- Job: the large half of a compound gear in a servo. It takes torque from a small pinion and passes it to the one pressed into its centre.
- Datum: lower face, on the axis, z up.
- Driven by: 10 teeth, module 0.6, 20 degrees, shift +0.4, present from z -1.8 to 3.5, axis 14.4 mm away; ratio 3.8.
- Centre pinion, pushed in from below: 10 teeth of module 0.8, shift +0.4, cut down to 8.1 across up to z 3.5, with their tips ground to 8.82 from z 0 to 1.2. Full teeth below z 0 form a stop.
- Close by: a gear's top face at z -0.25; a shaft 8.8 across, 16.4 mm away, which rises from that face with a fillet of 0.5 at its foot; a bearing 22 across on that shaft, its lower face at z 3.75; a shim 8 across at z 3.55. From this height the compound gear can sink by 0.15 in its end play.
- Torque 2.5 N m at the worst stall, about 210 rpm, greased.
- Quantity: 1,500 a year.

The ratio and the 14.4 mm centres call for 38 teeth of module 0.6, shifted -0.4. The tips reach 11.76 mm from the axis and pass the neighbouring shaft by 0.24 mm, but the fillet at its foot by only 0.14 mm. Once the gear has sunk by its 0.15 mm, just 0.02 mm is left there, which tolerances can use up. The lower edges of the tips must therefore get a chamfer of 0.2 mm, which is not drawn yet; it leaves 0.1 mm.

The teeth carry 2.5 N m / 11.4 mm = 219 N on a face of 3.5 mm, so the wheel is 16MnCr5, hobbed and case-hardened.

Hardening distorts a broached hole, and a toothed one is hard to grind. The two jobs are therefore parted. A plain land, ground to 8.80 mm over the lowest 1.2 mm, grips and centres the pinion. Above it the broached teeth, 8.2 mm across, have room at the tips and only pass torque. They are 1.5 mm long, and each carries about 66 N.

A recess 18.5 mm across and 0.8 mm deep in the top lightens the web and keeps it off the shim. A rim of 1.16 mm stays under the teeth.

The part in CadQuery (millimetres):

```python
"""Third wheel."""

from math import acos, cos, pi, radians, sin, tan
import cadquery as cq


class Gear:
    def __init__(self, module, teeth, shift, width):
        self.module, self.teeth, self.shift, self.width = module, teeth, shift, width


class Seat:
    def __init__(self, d, length, pilot, land):
        self.d, self.length, self.pilot, self.land = d, length, pilot, land


SHIFT, PRESSURE_ANGLE, THINNING = 0.4, 20, 0.02  # each tooth is thinned for backlash
WHEEL_3 = Gear(0.6, 38, -SHIFT, 3.5)
PINION_3 = Gear(0.8, 10, SHIFT, 10.9)
SEAT_3 = Seat(8.2, WHEEL_3.width, 7, 8.8)
LAND_L = 1.2
DISH_D, DISH_H = 18.5, 0.8  # recess in the top


def tip_d(gear):
    return gear.module * (gear.teeth + 2 + 2 * gear.shift)


BREAK = 0.2  # chamfer at the mouth of the land


def polar(r, angle):
    return r * cos(angle), r * sin(angle)


def teeth(gear):
    """Involute spur gear with its first tooth on +x."""
    m, z, alpha = gear.module, gear.teeth, radians(PRESSURE_ANGLE)
    base, tip = m * z / 2 * cos(alpha), tip_d(gear) / 2
    root = tip - 2.25 * m
    foot = root + 0.2 * m
    half = (m * (pi / 2 + 2 * gear.shift * tan(alpha)) - THINNING) / (m * z) + tan(alpha) - alpha
    radii = [base + (tip - base) * (k / 4) ** 1.5 for k in range(5)]
    flank = [(r, half - tan(acos(base / r)) + acos(base / r)) for r in radii]
    pitch = 2 * pi / z
    outline = cq.Workplane("XY").moveTo(*polar(foot, -half))
    for k in range(z):
        mid = k * pitch
        outline = (
            outline.lineTo(*polar(base, mid - half))
            .spline([polar(r, mid - a) for r, a in flank[1:]], includeCurrent=True)
            .threePointArc(polar(tip, mid), polar(tip, mid + flank[-1][1]))
            .spline([polar(r, mid + a) for r, a in flank[-2::-1]], includeCurrent=True)
            .lineTo(*polar(foot, mid + half))
            .threePointArc(polar(root, mid + pitch / 2), polar(foot, mid + pitch - half))
        )
    return outline.close()


def toothed_seat(pinion, seat):
    """The broached hole, which passes torque to the pinion's shortened teeth and has room at their tips."""
    return (
        teeth(pinion)
        .extrude(seat.length)
        .intersect(cq.Workplane("XY").circle(seat.d / 2).extrude(seat.length))
        .union(cq.Workplane("XY").circle(seat.pilot / 2).extrude(seat.length))
    )


land = cq.Workplane("XY").circle(SEAT_3.land / 2).extrude(LAND_L)
dish = cq.Workplane("XY", origin=(0, 0, WHEEL_3.width)).circle(DISH_D / 2).extrude(-DISH_H)

result = (
    teeth(WHEEL_3)
    .extrude(WHEEL_3.width)
    .cut(toothed_seat(PINION_3, SEAT_3))
    .cut(land)
    .faces("<Z")
    .edges(cq.selectors.NearestToPointSelector((0, 0, 0)))
    .chamfer(BREAK)
    .cut(dish)
)
```
